Under each motor of a spraying drone, a twin nozzle hangs from a metal mount. This piece joins the two and feeds the liquid down.

- Above: a mount with an M8 x 1 thread, 8 mm deep, in a flat face; passage 4 mm.
- Below: an acetal nozzle head with the same thread, also 8 mm deep.
- The head's top must hang at least 20 mm below the mount.
- Flow 0.7 L/min, pressure up to 3.5 bar.
- It carries 42 g and constant vibration. The nozzles must not turn once they are set.
- Crop chemicals inside and out; 2,000 a year.

Both neighbours have the same female thread, so the piece is a short pipe with M8 x 1 at both ends. The longer end points down: in the mount it would stop with its shoulder over 5 mm off the face, so a wrong fit shows. I turn it from 6061-T6 bar. Left bare, it would pit in crop chemicals, copper sprays above all, so it is anodised 15 µm thick and sealed, threads and bore too, as the mount is. The coat adds some 0.03 mm to a thread's pitch diameter, so the threads are cut to 6e to leave room for it.

The body is 10 mm across and 20 mm long between its shoulders. The upper end stands out 7 mm: a 2 mm relief, 6.6 mm across, then 5 mm of M8 x 1. That stays short of the mount's 8 mm hole, so the shoulder always seats first on the flat face. There, anaerobic sealant with its activator closes the joint and locks it.

But sealant hardly grips the acetal head, and a head run up to a shoulder would stop at any angle. So the lower end stands out 14 mm, 2 mm of relief and 12 mm of thread, and a lock nut holds the head where it is set. Once the upper joint has cured, a thin stainless M8 x 1 nut, 4 mm high, is run up to the shoulder. The head then goes on 7 mm over PTFE tape, half a turn more or less to set it, and never back, which would open the tape. At most it goes on 7.5 mm, still short of the end of its 8 mm hole. Its top hangs 27 mm below the mount, give or take 0.5 mm, and at least 4.5 mm of thread stays free above it for the nut, which is tightened down on the head while the head is held.

The 4 mm bore matches the mount's passage, and 0.7 L/min runs through it at only 0.9 m/s. At the relief, the thinnest place, 1.3 mm of wall remains, ample for 3.5 bar.

CAD program (build123d, mm):

```python
"""Nozzle pipe."""

from build123d import *

def turned(profile):
    """A solid of revolution about z, from (radius, height) points."""
    with BuildPart() as part:
        with BuildSketch(Plane.XZ):
            with BuildLine():
                Polyline(*profile, close=True)
            make_face()
        revolve(axis=Axis.Z)
    return part.part


PASSAGE_D = 4
PIPE_D, PIPE_L, PIPE_THREAD, PIPE_RELIEF, PIPE_RELIEF_D = 10, 20, 7, 2, 6.6  # M8 x 1 at both ends, cut to 6e for the anodising
HEAD_THREAD = 14  # the lower end: 7 mm in the nozzle head, and room for a 4 mm lock nut above it


def pipe_end(length):
    """One end's outline, from its tip to the shoulder."""
    return [(3.3, length), (4, length - 0.7), (4, PIPE_RELIEF), (PIPE_RELIEF_D / 2, PIPE_RELIEF), (PIPE_RELIEF_D / 2, 0), (PIPE_D / 2, 0)]


outside = pipe_end(PIPE_THREAD) + [(r, -PIPE_L - z) for r, z in pipe_end(HEAD_THREAD)[::-1]]

result = turned([(PASSAGE_D / 2, PIPE_THREAD), *outside, (PASSAGE_D / 2, -PIPE_L - HEAD_THREAD)])
```
